This lid closes the electronics body of an outdoor robot, and a sensor tower of about 10 kg stands on it. Datum: robot's middle; x to the rear, y across, in mm.

- The body's flat top is x -70 to 300, y ±232, open over x -48 to 278, y ±184. Foam tape round the opening is 2 mm high when squeezed. At each nut the lid lies on an aluminium spacer, 11 mm wide and 2 mm high.
- M4 nuts in the top: x -42 and 78, y ±212; x -60, y ±160 and ±55; x 290, y ±65; for the tower, x 212, 249 and 286, y ±200.
- The tower's open foot has its corners at (201, ±192), (299, ±192) and (321, ±174), and must be closed below. It stands on flanges along its sides, 1.5 mm thick; its front and rear walls end level with their tops.
- Air, 0.02 m³/s, and cables pass from tower to body. Rubber edging lines their port: it takes 2 mm off each side, and stands 4 mm over the lid against rain that runs under the tower.
- Three boxes hang below by M4 at x -32, 73 and 178, y -178 and -118.
- A rubber cable entry, 25 mm, sits at (-22, 160).
- Rain; 40 a year.

Everything that the lid meets lies in one plane, so it stays a flat plate of 1.9 mm DC01, cut by laser and powder coated. A folded rim would stiffen it, but would hit the body's top or the tower's rear edge.

Its outline stays 1 mm inside the body's top. At the rear a tail runs on to x = 321 and follows the tower's corners, so that the plate itself closes the overhanging foot, but for a slot of 1.5 mm at front and rear. The port's edging holds off rain that runs in there. The tower's six screws pass through the lid into the body's nuts, so the plate is clamped there on its spacers and doesn't carry the tower by bending.

The port for air and cables is 50 x 200 mm with 10 mm corners, under the tower at x = 246. Its edging leaves 46 x 196 mm, so at 0.02 m³/s the air moves at 2.2 m/s, with room left for the cables. All 22 screw holes are 4.5 mm, which gives M4 a quarter of a millimetre each way to find its thread. That is the usual play, and will do, as the body's nuts all sit in one sheet.

The boxes' six screws stand in the rain inside the loop of tape, where water that crept past bare heads would reach the electronics. So they go in with neutral-cure silicone under their heads, all the way round. Whoever takes a box off wipes the old silicone away and lays it afresh.

CAD program (OpenSCAD, mm):

```openscad
// Body lid. Its tail closes the foot of the tower. z runs up from the ground, and the lid's underside is at 457.

$fn = 96;

SHEET = 1.9;
CLEAR_4 = 4.5;  // clearance hole
LID_UNITS = [-32, 73, 178];  // x of the satellite receiver, the network switch and the radio router
LID_UNIT_Y = -148;
LID_UNIT_PITCH = 60;  // these screws go in with silicone under their heads, against rain
BODY_X = [-70, 300];
BODY_Y = 232;
BODY_Z = 455;
SPACER = [11, 4.3, 2];
LID_SEAT = BODY_Z + SPACER[2];
LID_SCREWS = [for (p = [[-42, 212], [78, 212], [-60, 160], [-60, 55], [290, 65]], s = [-1, 1]) [p[0], s * p[1]]];
// ways for the air and the cables
LID_PORT = [246, 0, 50, 200];
LID_GROMMET = [-22, 160];
LID_GROMMET_HOLE = 25;
TOWER_FOOT = [201, 299, 192];  // front, rear, y
TOWER_CHAMFER = [22, 18];
TOWER_SCREWS = [for (x = [212, 249, 286], y = [-200, 200]) [x, y]];

// Holes of diameter d at each point.
module holes(points, d) {
    for (p = points)
        translate(p) circle(d = d);
}

// Rounds the outer and the inner corners of an outline.
module rounded(r) {
    offset(r = -r) offset(delta = r)
        offset(r = r) offset(delta = -r)
            children();
}

module window(length, width, radius = 4) {
    rounded(radius) square([length, width], center = true);
}

function lid_unit_holes(x, y) = [for (s = [-1, 1]) [x, y + s * LID_UNIT_PITCH / 2]];

half = [
    [BODY_X[0] + 1, BODY_Y - 1],
    [TOWER_FOOT[1], BODY_Y - 1],
    [TOWER_FOOT[1], TOWER_FOOT[2]],
    [TOWER_FOOT[1] + TOWER_CHAMFER[0], TOWER_FOOT[2] - TOWER_CHAMFER[1]]
];

module lid() {
    translate([0, 0, LID_SEAT])
        linear_extrude(height = SHEET)
            difference() {
                rounded(3)
                    polygon(concat(half, [for (i = [len(half) - 1 : -1 : 0]) [half[i][0], -half[i][1]]]));
                holes(concat(LID_SCREWS, TOWER_SCREWS), CLEAR_4);
                for (x = LID_UNITS)
                    holes(lid_unit_holes(x, LID_UNIT_Y), CLEAR_4);
                translate([LID_PORT[0], LID_PORT[1]])
                    window(LID_PORT[2], LID_PORT[3], 10);
                holes([LID_GROMMET], LID_GROMMET_HOLE);
            }
}

lid();
```
